The robot's control board and its radio should go in and out of the hull as one assembly, so that a workshop can swap them together. Your part joins them and fixes them to the hull floor.

Datum is its centre, x along the hull, y across.
- Board: four M3 fixings at x ±26, y 2 and 84.
- Radio, 95 g: four M3 fixings at x ±20, y −15 and −85.
- Both sit on press-in standoffs, 8 mm long and 4.2 mm across, whose feet end flush underneath.
- The floor has M5 studs at x ±24, y ±99.
- Free floor: x ±37, y ±110; beyond that stand the clips of the motor plugs.

The load is only the units' own weight under driving shocks. The hull is closed but may be damp. We build 120 a year.

This is a flat plate: with standoffs doing the spacing, it needs no folds. I cut it by laser from 2 mm 5052-H32, which gives the pressed standoffs enough metal to grip and does not rust in a damp hull.

At 66 × 214 mm it leaves 4 mm free on each side along the hull and 3 mm at each end across it, so it lifts straight out past its neighbours. Eight 4.2 mm holes take the standoffs, and the outermost keep about 5 mm of metal to the edge. The 8 mm standoffs hold board and radio 6 mm above the plate, clear of solder joints.

Four 6 mm holes near the corners drop over the M5 studs with 0.5 mm of play all round. With the leads unplugged, four nuts free the whole assembly. Corners are rounded to 5 mm for handling.

The part in FreeCAD (millimetres):

```python
"""Electronics tray."""

import FreeCAD as App
import Part
from FreeCAD import Vector

SHEET = 2
TRAY = (66, 214)
TRAY_STUDS = [(x, y) for x in (-24, 24) for y in (-99, 99)]
BOARD_Y = 43
BOARD_HOLES = [(x, y) for x in (-26, 26) for y in (-41, 41)]
RADIO_Y = -50
RADIO_HOLES = [(x, y) for x in (-20, 20) for y in (-35, 35)]
TRAY_POSTS = [(x, BOARD_Y + y) for x, y in BOARD_HOLES] + [(x, RADIO_Y + y) for x, y in RADIO_HOLES]

tray = Part.makeBox(TRAY[0], TRAY[1], SHEET, Vector(-TRAY[0] / 2, -TRAY[1] / 2, 0))
corners = [e for e in tray.Edges if abs(e.CenterOfMass.z - SHEET / 2) < 1e-6]
tray = tray.makeFillet(5, corners)

holes = [Part.makeCylinder(3, SHEET + 2, Vector(x, y, -1)) for x, y in TRAY_STUDS]
holes += [Part.makeCylinder(2.1, SHEET + 2, Vector(x, y, -1)) for x, y in TRAY_POSTS]
tray = tray.cut(holes)

result = tray
Part.show(result)
```
